- Axle of a small outrunner motor that turns a propeller at 48,000 rpm.
- Datum: the motor's mounting face, z up.
- Two bearings with 2 mm bores, at z = 0 to 2.5 and 6.7 to 9.2. Their inner rings are 3.2 mm outside.
- An aluminium bell cap, with a 2.00 mm bore from z = 9.5 to 12.0, must stay fixed on it.
- The propeller sits on the cap at z = 12.0 and is centred by its 1.55 mm bore, 3.3 mm deep.
- Under the lower bearing go a 0.3 mm shim and a 0.4 mm DIN 6799 clip, size 1.5. End play 0.1 mm.
- Below the face there is a 5 mm hole, 2.5 mm deep.
- Thrust pulls it up with 3.5 N. Torque passes from cap to propeller directly. Crashes strike the propeller sideways.
- 8,000 a year; damp grass at times.

With no drive torque to carry, the shaft's enemy is the sideways blow, so it is stainless 420, turned, hardened and ground.

It is 16.5 mm long. A collar, 2.8 mm across and 0.3 mm thick, fills the gap between upper bearing and cap. The cap is pressed down until it stops on it, and the collar rides on the inner ring alone. Above it the seat is 2.01 mm, 0.01 mm tight in the cap. At the top a 1.5 mm stud, 3 mm long, centres the propeller without reaching the bottom of its bore.

The clip's groove runs from z = −0.8 to −0.3. With the clip against its lower wall, 0.1 mm is left below the shim, so one length, from collar to groove, sets the end play. At the groove the core is 1.5 mm, and 3.5 N makes only 2 MPa there. The end stops at z = −1.5, inside the arm's hole.

The model, in build123d:

```python
"""Shaft."""

from build123d import *

TUBE_TOP = 9.2
LEAD_IN = 0.15
BEARING_BORE = 2
SEAT_Z = 12
SHAFT_TIGHT = 0.01
SHIM_T = 0.3
CLIP_GROOVE = 1.5
CLIP_T = 0.4
GROOVE_W = 0.5
COLLAR_D, COLLAR_T = 2.8, 0.3  # the cap is pressed home on the shaft's collar, which rides on the upper bearing's inner ring
END_PLAY = 0.1  # set by the shaft's length from collar to groove
CEILING, CLIP_Z = TUBE_TOP + COLLAR_T, -SHIM_T - END_PLAY - CLIP_T
SHAFT_END = -1.5
STUD_D = 1.5
STUD_L = 3

r, seat, stud, groove, top = BEARING_BORE / 2, (BEARING_BORE + SHAFT_TIGHT) / 2, STUD_D / 2, CLIP_Z, SEAT_Z + STUD_L
with BuildPart() as shaft:
    with BuildSketch(Plane.XZ):
        Polygon((0, SHAFT_END), (r - LEAD_IN, SHAFT_END), (r, SHAFT_END + LEAD_IN), (r, groove), (CLIP_GROOVE / 2, groove), (CLIP_GROOVE / 2, groove + GROOVE_W),
                (r, groove + GROOVE_W), (r, TUBE_TOP), (COLLAR_D / 2, TUBE_TOP), (COLLAR_D / 2, CEILING), (seat, CEILING), (seat, SEAT_Z - seat + stud), (stud, SEAT_Z),
                (stud, top - LEAD_IN), (stud - LEAD_IN, top), (0, top), align=None)
    revolve(axis=Axis.Z)

result = shaft.part
```
